Two lift arms at the rear of a pallet-lifting robot swing about a common fixed axis near the floor, and this part forms that axis. Measured from its middle, two aluminium blocks with 20 mm bores hold it at ±56 mm; each is 25 mm wide and has an M6 thread from above into its bore. The arms run outside the blocks, between 70 and 85 mm from the middle, on dry PTFE-lined bushes of 20 mm bore, and must not wander off the ends. They swing through 55 degrees on every lift, with up to 5 kN on each arm. No grease is wanted, and 1,000 robots a year each take one.

One bar through both blocks keeps the two arms in line, which two separate stubs would leave to the blocks' alignment. Lined bushes running dry want a hard, smooth pin, so I take hardened shaft steel bought ready ground, at 19.97 mm. Only the ends are worked: faced, chamfered 0.5 mm and tapped.

The length is 171 mm, which puts each end 0.5 mm beyond its arm. An M8 thread 16 mm deep in each end takes a screw and washer, and the washer then keeps the arm on without pinching it. Set screws in the blocks hold the bar still, so it needs no shoulder or groove.

The middle of each arm lies 9 mm outside its block. 5 kN × 9 mm is 45 N m, which on a 20 mm bar with the thread's core hole in it gives 58 MPa. The bush sees 5,000 / (20 × 15) = 17 MPa.

The model, in OpenSCAD:

```openscad
// Rear lower shaft.

$fn = 96;

PIN_D = 20;
ARM_T = 15;
CRANK_T = 20;
FLANGE_T = 1.5;
END_PLAY = 0.5;
PIN_PLAY = 0.03;
CRANK_Y = 82;
SPHERE_Y = CRANK_Y + CRANK_T;
LOWER_Y = SPHERE_Y - END_PLAY - 2 * ARM_T - FLANGE_T;
THREAD_D = 8;
PITCH = 1.25;
END_THREAD = 16;
LEAD_IN = 0.5;

d = PIN_D - PIN_PLAY;
length = 2 * (LOWER_Y + ARM_T + END_PLAY);
eps = 0.01;

function core_d(d) = round((d - PITCH + 0.01) * 10) / 10;

// A blind thread has its core hole three pitches deeper.
module tapped_hole(d, depth) {
    translate([0, 0, -depth])
        cylinder(d = d, h = depth + eps);
    translate([0, 0, -depth - 3 * PITCH])
        cylinder(d = core_d(d), h = depth + 3 * PITCH + eps);
}

module shaft() {
    rotate_extrude()
        polygon([
            [0, -length / 2],
            [d / 2 - LEAD_IN, -length / 2],
            [d / 2, -length / 2 + LEAD_IN],
            [d / 2, length / 2 - LEAD_IN],
            [d / 2 - LEAD_IN, length / 2],
            [0, length / 2]
        ]);
}

// An M8 thread in each end takes an end washer.
difference() {
    shaft();
    for (s = [0, 1])
        mirror([0, 0, s])
            translate([0, 0, length / 2])
                tapped_hole(THREAD_D, END_THREAD);
}
```
